Each end of a moving gantry rests on a welded seat of aluminium 6061. I need the upright that closes the seat's front or rear end and carries the sheet covers there.

Take z = 0 on top of the seat's base plate, which is 160 wide, and x = 0 at its middle. The housing lies flat on the upright's outer face and is held by M6 screws at x = ±44, z = 126. A cowl over the guide blocks is held by M6 at x = -62, 0 and 62, z = 35. The screws reach up to 10 mm in. At each end of its travel across the beam, the cutting head's cover passes over the front upright with its lower edge at z = 148, so the upright must stay below that.

The housing weighs about 15 kg and the gantry brakes at up to 24 m/s², so 360 N push on the upright. At the rear it stands on the base alone. 800 a year.

At the rear only the base holds this web, so it works as a cantilever: 360 N at 126 mm is 45.4 N m at its foot. A plate 160 wide and 12 thick has a modulus of 3,840 mm³ there, which gives 12 MPa. That is little even for 6061 softened by welding.

The threads set the thickness. Twelve millimetres is two diameters of M6, so the cover screws hold in the aluminium itself and need no nuts behind, where nobody could reach them.

It is the same alloy as the seat, so it welds to it. The plate is milled to 160 x 141 mm, as wide as the base, and ends 15 mm above the upper screws. All five holes go straight through, which makes the piece alike from both faces, so one part serves front and rear, left and right.

CAD program (FreeCAD, mm):

```python
"""Seat end web."""

import FreeCAD as App
import Part
from FreeCAD import Vector

Y = Vector(0, 1, 0)
SIDES = (1, -1)  # right, left
BEAM_Z = 905
CHORD_TOP = 642
GUIDES = {25: dict(w=23, h=22, screw=6, hole=7, grip=13, block=(48, 84, 40), gap=5.5, holes=17.5, deep=8, banjo=(8, 34)),
          15: dict(w=15, h=15, screw=4, hole=4.5, grip=9.7, block=(34, 61, 28), gap=4.3, holes=13, deep=5, banjo=(7, 22.5))}
PAD_RAIL = 25
RAIL_Z = CHORD_TOP + PAD_RAIL
SEAT_W = 160
SEAT_T = 20
WEB_T = 12
WEB_TOP = -37
SEAT_Z = RAIL_Z + GUIDES[25]["block"][2] - BEAM_Z
SEAT_TOP = SEAT_Z + SEAT_T
COVER_SCREWS, COWL_SCREWS = [(u * 44, -52) for u in SIDES], [(u * 62, -143) for u in (-1, 0, 1)]


web = Part.makeBox(SEAT_W, WEB_T, WEB_TOP - SEAT_TOP, Vector(-SEAT_W / 2, -WEB_T / 2, 0))
holes = [Part.makeCylinder(6 / 2, WEB_T, Vector(x, -WEB_T / 2, z - SEAT_TOP), Y) for x, z in COVER_SCREWS + COWL_SCREWS]
web = web.cut(holes)

result = web
Part.show(result)
```
